- Six of these space two flat plates in the body of a small quadcopter.
- Clear distance between the plates: 22.5 mm.
- Each plate is 2.5 mm thick, with a 3.2 mm hole on the post's axis. The aircraft's standard M3 x 8 screws enter from both outer faces.
- On two of the six, an elastic mount is pushed by hand along the whole outside. Its sleeves are made for a round post of 5 mm.
- Load: up to about 15 N of battery force along the axis, the pull of the screws, and knocks from the side in rough landings.
- Crews undo the upper screws in the field, again and again.
- Dry outdoor use; low mass matters.
- 300,000 a year.

Length and outside are set by the plates and the sleeves: 22.5 mm and 5 mm round. What remains is to make the threads last and keep the post light.

Aluminium 6061-T6 is light and turns well, and the post is a plain lathe job. An M3 x 8 screw leaves 8 - 2.5 = 5.5 mm in the post. That is 1.8 times its diameter, enough for an aluminium thread that is often undone.

Each end is threaded 6.5 mm deep, so the screw clamps the plate before it runs out of thread. The 2.5 mm core hole goes down 9 mm, which gives the tap room for its lead and chips. The two holes leave 4.5 mm of solid metal in the middle.

Both ends are alike, so the post can't go in upside down. Their edges have a chamfer of 0.2 mm, which also helps the sleeves on.

CAD program (CadQuery, mm):

```python
"""Short standoff."""

import cadquery as cq

PLATE_T = 2.5
ARM_T = 5
STANDOFF_D, STANDOFF_LONG = 5, 30
STANDOFF_SHORT = STANDOFF_LONG - ARM_T - PLATE_T
STANDOFF_THREAD, STANDOFF_DRILL = 6.5, 9  # depths at each end
M3_CORE = 2.5
length = STANDOFF_SHORT

post = (
    cq.Workplane("XY")
    .circle(STANDOFF_D / 2)
    .extrude(length)
    .edges("%CIRCLE")
    .chamfer(0.2)
)
for end in ("<Z", ">Z"):
    post = (
        post.faces(end)
        .workplane()
        .cboreHole(M3_CORE, 3, STANDOFF_THREAD, STANDOFF_DRILL)
    )

result = post
```
